This piece ties a robot's welded stand to a concrete floor. Four are used in each stand, 3,200 a year.

1. It lies on the floor inside the stand, in a bay between the outer wall and two upright ribs. The ribs' facing sides are 267.3 mm apart and 190 mm long. It is joined to all three.
2. Two M24 resin anchors hold it. Taking the wall's inner face and the bay's middle as datums, they stand 97.3 mm from the wall and 80 mm to either side of the middle.
3. Their nuts sit on washers of 44 mm and are reached from above through 64 mm holes.
4. An emergency stop of the arm lifts the stand with 24 kN at each anchor.
5. Welds run down the corners between wall and ribs.
6. The floor is hosed down.

Each anchor holds the plate down 53.7 mm from the nearest rib while the stand pulls up, so the plate works in bending, and that sets its thickness. At the section through the holes, 165 mm of metal remain. With 25.4 mm plate the stress is 24,000 x 53.7 / (165 x 25.4² / 6) = 73 MPa. Half the thickness would see four times that, about 290 MPa, and S235 would yield.

The outline, 190 x 265.3 mm, fills the bay but for a weld gap of 1 mm at each rib, so three edges lie along steel and can be welded. Corners of 10 mm keep clear of the upright welds.

Mild steel suits the welding. Bare, it would rust on a hosed floor, so it is painted once the stand is welded. The blank is flame-cut, as the outline needs no accuracy beyond a weld gap. Without that gap it would be as wide as the bay, 267.3 mm, and a blank cut 1 mm over size would not go between the ribs. At 265.3 mm such a blank still goes in, with 0.5 mm left at each rib. The two 25 mm holes are drilled afterwards, which leaves 0.5 mm all round each stud.

CAD program (CadQuery, mm):

```python
"""Pedestal foot. Lies on the floor between a wall and two ribs, and is welded to all three.

The origin is the middle of the whole stand, at floor level: the wall's inner face is at x = 597.3 and the bay's middle at y = 0."""

import cadquery as cq

PEDESTAL_W = 1220
PEDESTAL_TOP = 25.4
PEDESTAL_WALL = 12.7
RIB_L, RIB_Y = 190, 140  # length of the two ribs beside the plate; from the bay's middle to the middle of each
WELD_GAP = 1  # at each rib, so that a flame-cut blank goes in
FLOOR_ANCHORS = [(500, -80), (500, 80)]

wall, half = PEDESTAL_W / 2 - PEDESTAL_WALL, RIB_Y - PEDESTAL_WALL / 2 - WELD_GAP

result = (
    cq.Workplane("XY", origin=(wall - RIB_L, 0, 0))
    .box(RIB_L, 2 * half, PEDESTAL_TOP, centered=(False, True, False))
    .edges("|Z")
    .fillet(10)
    .faces(">Z")
    .workplane(origin=(0, 0, 0))
    .pushPoints(FLOOR_ANCHORS)
    .hole(25)
)
```
